Inside a power supply, a live heat sink stands close under an earthed spring that can be pushed down toward it. We need something on the sink to keep them apart. From the case's lower left front corner (x right, y back, mm): the sink's flat top fin covers x3.3 to 25, y45 to 129, at a height of 35.1. The spring lies above x18.2 to 51, from y42 to y65.2. Its lowest point is at 37.7 when free. In use the bay's roof holds the crests of its fingers about 0.65 down, which brings their ends to about 36.2, and a hard push from outside brings them lower. The steel lid's underside is at 38.2. The sink runs at up to 105 °C, in moving air. It has to be flame-retardant and quick to fit by hand. One per supply, 200,000 a year.

Between sink and spring there is only 2.6 of air, about 1.1 in the bay, and less when the spring is pushed, so a solid barrier has to lie on the fin. Self-adhesive PC V0 film, 0.5 thick, does it and leaves 2.1 free, or about 0.6 in the bay. It is die-cut as a plain rectangle and stuck on by hand in one move.

The spring overlaps the sink only near its front right corner, so the film covers that corner and not the whole top. It is 24 x 32, from x4 to 28 and y42 to 74. It overhangs the fin by 3 at the front and on the right, so a bent finger can't reach round the edge easily. Toward the rear it runs 8.8 past the spring. Corners have a 2 radius, so that they don't peel.

The part in CadQuery (millimetres):

```python
"""Sink liner. The origin is the middle of its sticky underside, at x16, y58, z35.1 from the case's corner."""

import cadquery as cq

LINER_T = 0.5
SINK_LINER = (24, 32)


def film(width, length):  # self-adhesive
    return (
        cq.Workplane("XY")
        .rect(width, length)
        .extrude(LINER_T)
        .edges("|Z")
        .fillet(2)
    )


result = film(*SINK_LINER)
```
